Restaurant guests take dishes from this tray, the lower of two on a serving robot.

- It carries 10 kg and takes two 170 mm bowls side by side across the robot.
- A spilled half litre must stay in it while the robot brakes.
- It hangs from two upright plates, one on each side. Each has two feet that stand on the tray's edge and are welded there. A foot is 26 mm long and 13 mm wide. Measured from the tray's middle, the feet run from 90 to 116 mm fore and aft, and from 205.5 to 218.5 mm sideways.
- Each foot pulls up with about 28 N.
- Outside, 380 mm fore and aft by 500 mm across is free.
- Hands touch every edge; it is washed with kitchen cleaners.
- 200 a year.

Food, cleaners and bare hands call for stainless steel, and a one-piece pan has no seam to trap dirt. It is pressed from 0.8 mm 304 sheet and polished.

The outside is 324 by 444 mm. The flat floor measures 252 by 372 mm, which takes two bowls in 340 mm. At 32 mm deep the pan holds a spilled half litre as a layer of only 5 mm. The walls lean 16° and meet the floor in an 8 mm radius, which helps the sheet to draw and a cloth to reach the corners.

The rim is 21 mm wide. Its flat part runs from about 204 to 220 mm from the middle, so the 13 mm feet lie wholly on it. The 44 mm outer corners leave 236 mm of straight rim for feet that span 232.

The edge is rolled under in a bead 4 mm thick, to keep fingers off the cut sheet. Three quarters of a turn would stop 1.2 mm short of the rim's underside, and fingertips hooked under the rim could press on the cut end. Dirt could get in there too. So the roll goes on by another 35°, which turns the cut end into the bead. The model leaves 0.05 mm between the roll and the rim's underside; in the making, the roll is pressed shut against it.

The model, in build123d:

```python
"""Lower tray."""

from math import cos, radians, tan
from build123d import *

TRAY_L = 324
TRAY_W = 444
TRAY_R = 44
TRAY_DEPTH = 32
TRAY_T = 0.8
TRAY_RIM = 21
TRAY_DRAFT = 16
TRAY_BEAD = 2
UP = (Align.CENTER, Align.CENTER, Align.MIN)


def level_edges(shape, z):
    return [e for e in shape.edges() if all(abs((e @ t).Z - z) < 0.01 for t in (0, 0.3, 0.7))]


def tray_form(grow):
    """What fills the tray and covers its rim, grown into the sheet by that much."""
    lean = radians(TRAY_DRAFT)
    rim = TRAY_RIM - grow * (1 / cos(lean) - tan(lean))
    with BuildPart() as form:
        with BuildSketch(Plane.XY.offset(-grow)):
            RectangleRounded(TRAY_L - 2 * rim, TRAY_W - 2 * rim, TRAY_R - rim)
        extrude(amount=-TRAY_DEPTH, taper=TRAY_DRAFT)
        fillet(level_edges(form, -TRAY_DEPTH - grow), 8 + grow)
        with Locations((0, 0, -grow)):
            Box(TRAY_L + 100, TRAY_W + 100, 20, align=UP)
        fillet([e for e in level_edges(form, -grow) if abs(e.center().X) < TRAY_L / 2 and abs(e.center().Y) < TRAY_W / 2], 4 - grow)
    return form.part


def tray_outline(grow=0):
    """Where the flat rim ends and the bead begins."""
    with BuildSketch() as outline:
        RectangleRounded(TRAY_L + 2 * (grow - TRAY_BEAD), TRAY_W + 2 * (grow - TRAY_BEAD), TRAY_R + grow - TRAY_BEAD)
    return outline.sketch


def tray_pan(flange):
    """The drawn pan, with so much flange beyond its rim."""
    with BuildPart() as pan:
        extrude(tray_outline(flange), 50, both=True)
        add(tray_form(TRAY_T), mode=Mode.INTERSECT)
        add(tray_form(0), mode=Mode.SUBTRACT)
    return pan.part


r = TRAY_BEAD
with BuildPart() as tray:
    add(tray_pan(0))
    with BuildSketch(Plane.XZ.shift_origin((TRAY_L / 2 - r, 0, -r))):  # rolled under, until the cut end faces into the bead
        Circle(r)
        Circle(r - TRAY_T, mode=Mode.SUBTRACT)
        Polygon((0, 0), (0, 2 * r), (-2 * r, 1.4 * r), align=None, mode=Mode.SUBTRACT)  # leaves 0.05 below the rim, pressed shut in the making
    sweep(path=tray_outline().wire())

result = tray.part
```
